We need 400 bodies a year for an indoor linear slide; measure from the centre line and underside. Each carries two guide rails, 15 mm wide, 10 to 850 mm from the drive end, 36 mm either side and 64 mm up, held by M4 screws at 60 mm pitch, with a 30 mm belt running between them; the guide blocks reach 53 mm out, and the carriage's arms cross 95 mm up. End plates 948 mm apart take M8 screws (61.5 mm out, 79.5 up; 58.5 out, 9.5 up) and 6 mm dowels (47.5 out, 6.5 up), a belt tensioner locks to the rail seats with two M5 915 mm from the drive end, M4 square nuts slide along the sides 36 mm up, the machine frame is bolted on with M6 from above or below and located sideways by two 6 mm dowels on the centre line, 149 and 749 mm from the drive end, and the belt squeezes the body with up to 2.8 kN.

A constant section nearly a metre long suits extrusion in 6063-T6; milling it from solid would start from a 30 kg billet. Two hollow chambers flank an open channel 56 mm wide.

The rail seats are 10 mm thick, so each M4 hole has 10 mm of thread. The die leaves stock on seats and underside, and both are milled. One rail lies against a 2 mm shoulder; the other has 0.5 mm of clearance, so it can be aligned to the first.

M6 screws from above sit in the channel in rows 44 mm apart, where their heads and the driver pass beside the belt. Screws from below enter 12 mm ribs, in rows 95 mm apart.

The four M8 holes come from the die at tapping size and only need threading, 20 mm deep. The side walls rise to 87 mm, 8 mm below the carriage's arms, and their thick tops stand 1 mm outside the blocks.

The model, in CadQuery:

```python
"""Base. Along x from the drive end."""

import cadquery as cq

WIDTH = 135
LENGTH = 1000
END_T = 26
IDLER_Y = 935
HALF = WIDTH / 2
TAP_DRILL = {4: 3.3, 5: 4.2, 6: 5.0, 8: 6.8}
CLEARANCE = {4: 4.5, 5: 5.5, 6: 6.6, 8: 9.0}
COUNTERBORE = {4: 8, 5: 10, 6: 11, 8: 15}
DRILL_POINT = 0.3  # of its diameter
DOWEL_D = 6
DOWEL_DEPTH = 9
LEAD_IN = 0.5
BASE_L = LENGTH - 2 * END_T
BASE_H, BASE_CHAMFER, BASE_EDGE, BASE_WALL = 87, 2.5, 0.5, 3.5
HEAD_W, HEAD_Z = 13.5, 72  # bead along the top of each wall
CHANNEL_W, FLOOR_T = 56, 10
FOOT_X, FOOT_W, FOOT_T = 47.5, 10, 12  # a rib on the floor of each chamber, for M6 fixings from below and for the end dowels
SEAT_Z, SEAT_T, SHOULDER_H = 64, 10, 2  # rail seats
SEAT_RELIEF = 0.5  # the second rail stands clear of its shoulder
SLOT_Z, SLOT_MOUTH, SLOT_LIP, SLOT_W, SLOT_DEPTH = 36, 4.6, 2, 7.4, 7.2  # for DIN 557 M4 square nuts
BAND_Z, BAND_W, BAND_DEPTH = 44.5, 5, 1.2
LINE_Z, LINE_DEPTH = 69, 0.5
PORTS = [(s * x, z) for x, z in ((61.5, 79.5), (58.5, 9.5)) for s in (-1, 1)]  # M8 screws of the end plates
PORT_DEPTH = 20
MOUNT_X, MOUNT_ROWS, MOUNT_SINK = (49, 249, 449, 649, 799), 44, 4  # M6 fixings in the floor: screws and driver pass beside the belt
BASE_DOWELS = (149, 749)  # the side datum, on the base's centre line
END_DOWELS = [(s * FOOT_X, 6.5) for s in (-1, 1)]  # they set both end plates to the base
RAIL_X = 36
RAIL_W = 15
RAIL_Y = 36
RAIL_PITCH = 60
RAIL_HOLES = 14
RAIL_END = 30
RAIL_SCREWS = [RAIL_END + k * RAIL_PITCH for k in range(RAIL_HOLES)]
FORK_LOCK = 6


def outline(points):
    """A wire through (x, y) or (x, y, corner radius) points."""
    wire = cq.Wire.makePolygon([cq.Vector(p[0], p[1], 0) for p in points], close=True)
    face = cq.Face.makeFromWires(wire)
    for x, y, r in (p for p in points if len(p) > 2 and p[2]):
        corner = cq.selectors.NearestToPointSelector((x, y, 0)).filter(face.Vertices())
        face = face.fillet2D(r, corner)
    return face.outerWire()


def both_sides(half):
    """The points of a right half, and then their mirror images."""
    return half + [(-p[0], *p[1:]) for p in reversed(half)]


def base_section(stock=0):
    """The extrusion; stock is what the die leaves on the underside and the rail seats."""
    shoulder, top = RAIL_X + RAIL_W / 2 - stock, SEAT_Z + SHOULDER_H
    inner, head, channel, lip = HALF - BASE_WALL, HALF - HEAD_W, CHANNEL_W / 2, HALF - SLOT_LIP
    slot = [(HALF, -SLOT_MOUTH / 2), (lip, -SLOT_MOUTH / 2), (lip, -SLOT_W / 2), (HALF - SLOT_DEPTH, -SLOT_W / 2)]
    half = [
        (HALF - BASE_EDGE - stock, -stock), (HALF, BASE_EDGE),
        *[(x, SLOT_Z + z) for x, z in slot], *[(x, SLOT_Z - z) for x, z in reversed(slot)],
        (HALF, BAND_Z - BAND_W / 2), (HALF - BAND_DEPTH, BAND_Z + BAND_W / 2 - BAND_DEPTH), (HALF, BAND_Z + BAND_W / 2),
        (HALF, LINE_Z - LINE_DEPTH), (HALF - LINE_DEPTH, LINE_Z), (HALF, LINE_Z + LINE_DEPTH),
        (HALF, BASE_H - BASE_CHAMFER), (HALF - BASE_CHAMFER, BASE_H), (head, BASE_H, 1), (head, HEAD_Z, 4),
        (inner - 1, HEAD_Z, 2), (inner - 1, top, 2), (shoulder, top), (shoulder, SEAT_Z + stock),
        (channel, SEAT_Z + stock), (channel, FLOOR_T, 0.5),
    ]
    boss_x, boss_z = FOOT_X + FOOT_W / 2, PORTS[3][1] + 7.5
    foot = FOOT_X - FOOT_W / 2
    nut_x, nut_z = HALF - SLOT_DEPTH - 3, SLOT_W / 2 + 3
    chamber = [
        (channel + BASE_WALL, BASE_WALL, 3), (foot, BASE_WALL, 2), (foot, FOOT_T, 2), (boss_x, FOOT_T, 1), (boss_x, boss_z, 3), (inner, boss_z, 2),
        (inner, SLOT_Z - nut_z, 2), (nut_x, SLOT_Z - nut_z, 2), (nut_x, SLOT_Z + nut_z, 2), (inner, SLOT_Z + nut_z, 2),
        (inner, top - 4, 3), (RAIL_X + 11, top - 4, 3), (RAIL_X + 6, SEAT_Z - SEAT_T, 3), (channel + BASE_WALL, SEAT_Z - SEAT_T, 2),
    ]
    return (
        cq.Sketch()
        .face(outline(both_sides(half)))
        .face(outline(chamber), mode="s")
        .face(outline([(-x, z, r) for x, z, r in reversed(chamber)]), mode="s")
        .push(PORTS)
        .circle(TAP_DRILL[8] / 2, mode="s")
        .reset()
    )


BASE_RAIL_HOLES = [(RAIL_Y - END_T + x, s * RAIL_X) for s in (-1, 1) for x in RAIL_SCREWS]
BASE_FORK_HOLES = [(IDLER_Y + FORK_LOCK - END_T, s * RAIL_X) for s in (-1, 1)]
BASE_MOUNTS = [(x, s * MOUNT_ROWS / 2) for s in (-1, 1) for x in MOUNT_X]
BASE_FEET = [(x, s * FOOT_X) for s in (-1, 1) for x in MOUNT_X]

seat = cq.Workplane("XY", origin=(0, 0, SEAT_Z))
floor = cq.Workplane("XY", origin=(0, 0, FLOOR_T))
feet = cq.Workplane("XY", origin=(0, 0, FOOT_T))

relief = seat.center(0, -RAIL_X).box(
    BASE_L, RAIL_W + 2 * SEAT_RELIEF, SHOULDER_H, centered=(False, True, False)
)

part = (
    cq.Workplane("YZ")
    .placeSketch(base_section())
    .extrude(BASE_L)
    .cut(relief)
    .copyWorkplane(seat)
    .pushPoints(BASE_RAIL_HOLES)
    .hole(4, SEAT_T + 1)
    .copyWorkplane(seat)
    .pushPoints(BASE_FORK_HOLES)
    .hole(5, SEAT_T + 1)
    .copyWorkplane(floor)
    .pushPoints(BASE_MOUNTS)
    .cboreHole(CLEARANCE[6], COUNTERBORE[6], MOUNT_SINK, FLOOR_T)
    .copyWorkplane(feet)
    .pushPoints(BASE_FEET)
    .hole(6, FOOT_T)
    .copyWorkplane(floor)
    .pushPoints([(x, 0) for x in BASE_DOWELS])
    .hole(DOWEL_D, FLOOR_T)
)

for x, inward in ((0, 1), (BASE_L, -1)):
    part = (
        part.copyWorkplane(cq.Workplane("YZ", origin=(x, 0, 0)))
        .pushPoints(PORTS)
        .circle(8 / 2)
        .cutBlind(inward * PORT_DEPTH)
    )

# a dowel hole along x, with a chamfer at its mouth and a drill point
dowel_hole = (
    cq.Workplane("XY")
    .polyline([
        (0, 0),
        (0, DOWEL_D / 2 + LEAD_IN),
        (LEAD_IN, DOWEL_D / 2),
        (DOWEL_DEPTH, DOWEL_D / 2),
        (DOWEL_DEPTH + DRILL_POINT * DOWEL_D, 0),
    ])
    .close()
    .revolve(360, (0, 0, 0), (1, 0, 0))
)
for y, z in END_DOWELS:
    part = part.cut(dowel_hole.translate((0, y, z)))
    part = part.cut(dowel_hole.mirror("YZ").translate((BASE_L, y, z)))

result = part
```
